Four of these isolate a 56 g camera pod from a quadcopter's frame, so we need 1,200 a year.

Each sits in a 5.5 mm hole in a 4 mm plate, and a 3.2 mm post runs through its middle. The pod's floor lies 2 mm above the plate, and a 7 mm washer on the post lies 2 mm below it. The post's length fixes both gaps.

The rotors hum at 215 Hz in a hover, and less than half of that may reach the pod. Separate stops catch the pod after 0.4 mm sideways, downward and, at its nose, upward, and after about 0.55 mm backward. Forward, and upward at the tail, only the dampers and their washers hold it. It must go in by hand and stay in place when the pod is taken off. Dry air, up to 40 °C.

To pass less than half at 215 Hz, the pod must bounce well below that. I aim for 5 N/mm upright for each damper: √(20,000 / 0.056) / 2π = 95 Hz, which passes about a quarter. Rocking modes reach an estimated 113 Hz and pass 38 %.

In a 2 mm gap that takes a soft rubber and little of it, so the part is compression moulded in silicone of 10 Shore A. Above and below the plate it forms a cone, from a 7 mm flange to a 4.4 mm tip. Only the last 0.8 mm of each tip touches the post. Behind it the bore opens to 4.3 mm, so sideways motion bends the cone instead of crushing a solid ring; this gives about 1.6 N/mm.

Each cone is 2.3 mm high when free, so the fixed gaps squeeze it by 0.3 mm and it doesn't rattle in a hover. When a knock takes the pod 0.4 mm up or down to a stop, one cone comes 0.1 mm loose for that moment. The flanges button it into its hole.

No stop catches the pod when it is thrown forward: the post crosses the 0.55 mm of free bore, then squeezes the damper's 0.6 mm wall against the plate. A hard crash can split that wall, so look at the dampers after one. At the tail the 7 mm washer can't pass the 5.5 mm hole, so the pod stays on.

CAD program (FreeCAD, mm):

```python
"""Pod damper. 10 Shore A; its two cones give about 5 N/mm upright and 1.6 sideways. The 56 g pod swings at 33 to 113 Hz, and takes under 40 % of the rotors' 215 Hz in a hover."""

import FreeCAD as App
import Part
from FreeCAD import Vector

BASE_T = 4
SPIGOT_D = 3.2
DAMPER_NECK, DAMPER_D, DAMPER_TIP, DAMPER_H, DAMPER_SQUEEZE = 5.5, 7, 4.4, 2, 0.3
DAMPER_RELIEF, DAMPER_LAND = 4.3, 0.8  # only its tips touch the post

high = DAMPER_H + DAMPER_SQUEEZE
half = [(DAMPER_NECK / 2, 0), (DAMPER_D / 2, 0), (DAMPER_D / 2, 0.4), (DAMPER_TIP / 2, high), (SPIGOT_D / 2, high), (SPIGOT_D / 2, high - DAMPER_LAND), (DAMPER_RELIEF / 2, 0)]
outline = [Vector(r, 0, -z) for r, z in half] + [Vector(r, 0, BASE_T + z) for r, z in half[::-1]]
damper = Part.Face(Part.makePolygon(outline + outline[:1])).revolve(Vector(0, 0, 0), Vector(0, 0, 1), 360)

result = damper
Part.show(result)
```
